Rails carry signalling current, and our trolley's steel tyres must not pass it to their axles. This part joins tyre to axle core and insulates one from the other. 120 a year.

Measure outward from the arm's face, along the axle.

- **Core:** 31.96 mm pilot running outward from a 58 mm flange, whose outer face is at 62; four M5 threads on a 46 mm circle.
- **Tyre:** 120 mm outside; inner face at 32; locating bore 84 mm through a 10 mm web, then 110 mm bore; six M5 threads on a 100 mm circle.
- **Standing parts to clear:** a bearing housing 54 mm across, out to 50; screw heads on a 70 mm circle, out to 13; a guide bar that passes close to the wheel, out to 15.

The wheel carries up to 370 N, as far as 100 mm out on widened track, and 18 N m of peak torque. It runs wet. The screws must stay tight for years without attention.

Acetal insulates, takes up little water and turns cleanly. Bore and spigot are cut in one chucking, so the tyre runs true to the core.

The shape is a cup over the bearing housing. A 60 mm recess clears the 54 mm housing by 3 mm all round. A 12 mm web, from 62 to 74, bolts to the core. A 114 mm flange, from 16 to 32, bolts to the tyre, and an 83.9 mm spigot centres it.

Plastic creeps under a screw head, so all ten screws clamp through metal sleeves, 8 mm across and 12 mm long. Torque puts 18/(4 × 0.023) = 196 N on each core screw. Over an 8 × 12 mm sleeve that is 2 N/mm², which is low for acetal.

The flange ends 1 mm short of the guide bar. The tyre screws' heads are therefore sunk in 10 mm counterbores, 4 mm deep. Core and tyre screws never share a hole, so no metal bridges the hub.

The part in FreeCAD (millimetres):

```python
"""Hub. Acetal, so that no metal joins tyre and axle and the track circuits stay open. Its screws all clamp through metal sleeves."""

import math
import FreeCAD as App
import Part
from FreeCAD import Vector


def ring(d, count, start=45):
    """Holes on a pitch circle."""
    return [(d / 2 * math.cos(a), d / 2 * math.sin(a)) for a in (math.radians(start + 360 * k / count) for k in range(count))]


HUB_FLANGE_D, HUB_BACK, HUB_SPIGOT, HUB_RECESS, HUB_WEB = 114, 16, 84, 60, (62, 74)
HUB_CORE_D = 32
HUB_SCREWS = ring(46, 4)
TYRE_Z = (32, 108)
TYRE_SCREWS, TYRE_SLEEVE, TYRE_SINK = ring(100, 6, 0), (8, 5.3, 12), 10
TYRE_SEAT = TYRE_Z[0] - TYRE_SLEEVE[2]  # the screws' heads are sunk, and pass the guide bar's nose


def holes(z, spots, d, depth):
    """Plain holes that go down from a level."""
    return [Part.makeCylinder(d / 2, depth, Vector(x, y, z - depth)) for x, y in spots]


def section(*points):
    """Half the section of a round piece, from (diameter, z) corners."""
    corners = [Vector(d / 2, 0, z) for d, z in points]
    return Part.Face(Part.makePolygon(corners + corners[:1]))


(low, high), spigot = HUB_WEB, HUB_SPIGOT - 0.1
hub = section((HUB_RECESS + 2, HUB_BACK), (HUB_FLANGE_D - 2, HUB_BACK), (HUB_FLANGE_D, HUB_BACK + 1), (HUB_FLANGE_D, TYRE_Z[0]), (spigot, TYRE_Z[0]),
              (spigot, high - 1), (spigot - 2, high), (HUB_CORE_D, high), (HUB_CORE_D, low + 1), (HUB_CORE_D + 2, low), (HUB_RECESS, low),
              (HUB_RECESS, HUB_BACK + 1)).revolve(Vector(0, 0, 0), Vector(0, 0, 1), 360)
hub = hub.cut(holes(TYRE_Z[0], TYRE_SCREWS, TYRE_SLEEVE[0], TYRE_Z[0] - HUB_BACK))
hub = hub.cut(holes(TYRE_SEAT, TYRE_SCREWS, TYRE_SINK, TYRE_SEAT - HUB_BACK))
hub = hub.cut(holes(high, HUB_SCREWS, TYRE_SLEEVE[0], high - low))

result = hub
Part.show(result)
```
